- Draws the arc away from one break of a motor contactor and cools it. The break opens on up to 180 A at 400 V.
- Datum: pole centre on the deck; y runs outward to the break, z up.
- Chamber: moulded, 17 mm wide at the deck and 16.18 mm at its roof, z = 23.5. The end wall leans from y = 22.5 to 22.1.
- Two ribs on the side walls end at y = 10.9 and can stop inward movement.
- Fixed contact: 10 mm wide, top at z = 3, leaving under the end wall. Its 8 mm tip is centred at y = 14.
- Moving bridge: 11 mm wide, reaching y = 18.5, between z = 6 and 12.
- Deck ribs beside the contact: out to x = ±7, 2.5 mm high.
- Gas vent in the end wall: at x = 0, open to the outside from z = 14, where it is 2.3 mm wide, to z = 22, where it is 2.0 mm wide; keep most of it free.
- The piece must stay in the chamber when the chamber is lifted off the deck.
- 300,000 a year.

The arc's own magnetic field pulls it towards steel, so a steel U surrounds the break on three sides. DC01 sheet, 0.8 mm thick, is blanked and bent in a progressive die, then nickel plated.

The sides are 23.3 mm high and 8.5 mm wide, and flank the tip over almost the chamber's full height. They stand 1.8 mm clear of the moving bridge. The back is only a 9 mm strap, from z = 6 to 15. It passes 3 mm above the fixed contact and leaves the vent open above it.

No fastener is needed, but parallel sides aren't sure to hold. At 16.22 mm outside, under a roof of 16.18 mm, only the last millimetre of insertion wedges them. Bending and moulding can each be out by about 0.1 mm, and a parallel U of 16.12 mm under a roof of 16.28 mm is 0.16 mm loose and drops out when the chamber is lifted. So the sides spread from 16.22 mm outside at the back to 16.5 mm at their free edges. They spring against the walls, with about 0.1 mm of squeeze left even in that worst pair. Under a tight roof of 16.08 mm the strap, lower down, still has room, and the sides bend in above it. The chamber's ribs and end wall hold it lengthwise.

The high sides stop 1 mm short of the bends, so only the strap is bent, at 0.8 mm inside radius.

The model, in OpenSCAD, shows the sides spread, as they are before fitting:

```openscad
// Arc chute. A steel U round each break draws the arc in and cools it. Its sides, drawn free, spring against the chamber's walls, and it stands over the deck.

$fn = 96;

DRAFT = 1;
ARC_ROOM_X = 8.5;
ARC_ROOM_Y = 22.5;
ARC_ROOM_H = 23.5;
CHUTE_T = 0.8;
CHUTE_Y = 11;
SPREAD = 16.5;  // outside, at the free edges of the sides, before fitting
CHUTE_BACK_Z = [6, 15];
RIM_GAP = 0.2;
TIP_Y = 14;
PLATE_R = 0.5;
eps = 0.01;

function lean(height) = height * tan(DRAFT);

// Middle line of the sheet at the back
x = ARC_ROOM_X - lean(ARC_ROOM_H) + 0.02 - CHUTE_T / 2;
y = ARC_ROOM_Y - 0.4 - CHUTE_T / 2;

// A rectangle between limits, with corners of radius r
module rounded(u, v, r) {
    translate([u[0] + r, v[0] + r])
        offset(r = r)
            square([u[1] - u[0] - 2 * r, v[1] - v[0] - 2 * r]);
}

// The room inside the bent sheet from above, grown by t; it widens from the back to the free edges and on to y = 0
module room(t) {
    inner = x - CHUTE_T / 2;
    back = y - CHUTE_T / 2;
    front = inner + (SPREAD / 2 - CHUTE_T - inner) * back / (back - CHUTE_Y);
    offset(r = CHUTE_T + t)
        offset(delta = -CHUTE_T)
            polygon([[-front, 0], [front, 0], [inner, back], [-inner, back]]);
}

// The bent sheet from above, with bends of inside radius CHUTE_T; it closes in front of the chute
module plan() {
    difference() {
        room(CHUTE_T);
        room(0);
    }
}

// The chute from the side: tall side plates and a lower strip round the back
module side() {
    rounded([CHUTE_Y, y - 2.2], [RIM_GAP, ARC_ROOM_H], PLATE_R);
    translate([TIP_Y, CHUTE_BACK_Z[0]])
        square([y + CHUTE_T / 2 + eps - TIP_Y, CHUTE_BACK_Z[1] - CHUTE_BACK_Z[0]]);
}

intersection() {
    linear_extrude(height = ARC_ROOM_H + 1)
        plan();
    rotate([90, 0, 90])
        linear_extrude(height = 2 * ARC_ROOM_X, center = true)
            side();
}
```
